- Closes the filling mouth of a robot's disinfectant tank; taken out and put back by hand at every filling, often with wet gloves.
- The mouth is a smooth plastic bore, 46 mm across at the top, narrowing by 0.6 degrees a side. Datum: the flat round it, 70 mm across.
- A strainer's brim lies in the bore 12.5 mm below the datum and must not be pressed.
- Inside: fog at about 100 Pa over the room. The tank breathes elsewhere, so no vent is wanted.
- Spilled liquid may run over the flat and must stay out.
- Needed: 1,500 a year.

At 100 Pa the force on the cap is 100 x 0.00166 m² = 0.17 N, so no thread or catch is needed: a soft plug holds by friction. Moulded in TPE, the cap is its own seal, with no ring to lose.

The plug is 46.6 mm across at the top, 0.3 a side over the bore, and keeps nearly that squeeze for 8 mm. The last 2 mm taper as a lead-in. It is hollow, with a wall of about 2.3 mm, so it yields to the bore without much push. At 10 mm long it stays 2.5 mm off the strainer.

A 60 mm brim, 3 mm thick, covers the joint against spills and stops the plug. A rib 36 mm long and 6 high gives wet fingers a hold. All shapes open along the axis, so the mould needs no slides.

The model, in CadQuery:

```python
"""Filler cap. A soft plug with a grip, which seals the filler all round; it has no vent, as the tank breathes elsewhere."""

import cadquery as cq

WALL = 3
FILLER_D = 46
CAP_D = 60

plug = FILLER_D / 2 + 0.3
cap = (
    cq.Workplane("XZ")
    .polyline([(0, 0), (plug - 2.4, 0), (plug - 2.2, -10), (plug - 0.9, -10), (plug - 0.1, -8), (plug, 0), (CAP_D / 2, 0),
               (CAP_D / 2 - 0.1, WALL), (0, WALL)])
    .close()
    .revolve(360, (0, 0, 0), (0, 1, 0))
)
grip = cq.Workplane("XY").workplane(offset=WALL).slot2D(36, 2.6).extrude(6, taper=2)

result = cap.union(grip)
```
